Design the bar that stops a mandolin's strings at the octave, 175 mm from the nut. The player presses steel strings on it and slides them along it for years, with sweaty fingers.

It sits across a rosewood fingerboard with a plastic edging strip, 1.2 mm thick, on each side. The whole is 37.9 mm wide at this place and flat on top. A sawn slot, 0.6 mm wide and 1.8 mm deep, crosses the rosewood but not the edging. The outermost strings run 15.7 mm from the centre line. The bar has to stand 0.9 mm above the board, level with its neighbours, and stay down without glue. A hand runs along both edges of the neck. 1,000 a year are needed at this position.

String wear and sweat point to nickel silver: it is harder than plain brass and needs no plating that could wear through. Drawn wire gives the same section every time, so the work left is cutting to length and dressing the ends.

The crown is an arc 2 mm wide and 0.9 high, which gives the string a narrow line to end on. Below it a tang, 0.5 thick and 1.5 deep, enters the 0.6 slot freely and stops short of its floor, so the crown seats on the wood. Barbs 0.68 mm across bite about 0.04 mm into each wall and hold it down.

The crown is 37.8 mm long and runs over the edging to the neck's sides. The tang is cut back to 35.1 mm, because the slot ends at the edging. Both ends lean in at 30°, so nothing sharp meets the hand. The crown still has its full height 2.7 mm beyond the outer strings.

The model, in OpenSCAD:

```openscad
/*
Fret 12, in its place on the whole mandolin: X runs across from the centre line, Y out of the front, and Z from the end pin at the tail toward the head.

make_fret draws it with the top of the fingerboard at Z = 0 and the strings along Y.
*/

$fn = 96;

TAIL_LEGS = [10, [85, 10]];
BOUT_LEGS = [[85, 11], [135, 104], [200, 13], [160, -19]];
NOSE_LEGS = [[160, -8], [35, 31]];
OUTLINE = concat(TAIL_LEGS, BOUT_LEGS, NOSE_LEGS);
RIM_H = 36;
EDGE_T = 3.5;
PITCH = 6;
OVERSTAND = 6;
NECK_L = 186.5;
NUT_W = 29;
SCALE = 350;
BOARD_T = 5;
EDGING_T = 1.2;
FRET_W = 2;
FRET_H = 0.9;
FRET_BEVEL = 30;
TANG_W = 0.5;
TANG_H = 1.5;
BARB_W = 0.68;
BARB_Z = [-0.7, -1.2];
SHEET_T = 1.9;
PIN_L = 6.6;
eps = 0.01;

// The end point of a chain of legs that starts at the origin along x.
function run_end(legs, i = 0, x = 0, y = 0, heading = 0) =
    i == len(legs) ? [x, y] :
    is_list(legs[i]) ?
        let (turn = legs[i][1], radius = sign(turn) * legs[i][0])
        run_end(legs, i + 1,
                x + radius * (sin(heading + turn) - sin(heading)),
                y + radius * (cos(heading) - cos(heading + turn)),
                heading + turn) :
    run_end(legs, i + 1,
            x + legs[i] * cos(heading),
            y + legs[i] * sin(heading),
            heading);

JOINT = run_end(OUTLINE);
HEEL_HALF = JOINT[0];
JOINT_Y = JOINT[1];
TOP_Z = RIM_H + EDGE_T;
TAPER = atan((HEEL_HALF - NUT_W / 2) / NECK_L);

function half_width(y) = NUT_W / 2 - y * tan(TAPER);

function fret_y(n) = -SCALE * (1 - pow(2, -n / 12));

function round_tenth(v) = round(v * 10) / 10;

// The crown runs over the binding to the neck's edges; the tang stops inside the binding.
function fret_lengths(n) =
    let (width = 2 * half_width(fret_y(n)))
    [round_tenth(width - 0.1), round_tenth(width - 2 * EDGING_T - 0.4)];

module crown_profile() {
    r = (pow(FRET_W / 2, 2) + pow(FRET_H, 2)) / (2 * FRET_H);
    half_angle = asin(FRET_W / 2 / r);
    polygon([
        for (i = [0 : $fn])
            let (a = half_angle * (1 - 2 * i / $fn))
            [r * sin(a), i == 0 || i == $fn ? 0 : FRET_H - r + r * cos(a)]
    ]);
}

module tang_profile() {
    side = [
        [TANG_W / 2, eps],  // reaches into the crown
        [TANG_W / 2, BARB_Z[0]],
        [BARB_W / 2, BARB_Z[0]],
        [TANG_W / 2, BARB_Z[1]],
        [TANG_W / 2, -TANG_H]
    ];
    polygon(concat(side, [for (i = [len(side) - 1 : -1 : 0]) [-side[i][0], side[i][1]]]));
}

module make_fret(n) {
    lengths = fret_lengths(n);
    crown_l = lengths[0];
    tang_l = lengths[1];
    top_l = crown_l - 4 * FRET_H * tan(FRET_BEVEL);

    // crown with bevelled ends
    intersection() {
        rotate([90, 0, 90])
            linear_extrude(height = crown_l, center = true)
                crown_profile();
        rotate([90, 0, 0])
            linear_extrude(height = 2 * FRET_W, center = true)
                polygon([
                    [-crown_l / 2, 0],
                    [crown_l / 2, 0],
                    [top_l / 2, 2 * FRET_H],
                    [-top_l / 2, 2 * FRET_H]
                ]);
    }

    // tang
    rotate([90, 0, 90])
        linear_extrude(height = tang_l, center = true)
            tang_profile();
}

module body() {
    translate([0, 0, SHEET_T + PIN_L])
        rotate([90, 0, 180])
            children();
}

module neck() {
    body()
        translate([0, JOINT_Y, TOP_Z + OVERSTAND])
            rotate([-PITCH, 0, 0])
                translate([0, NECK_L, 0])
                    children();
}

module fret(n) {
    neck()
        translate([0, fret_y(n), BOARD_T])
            make_fret(n);
}

fret(12);
```
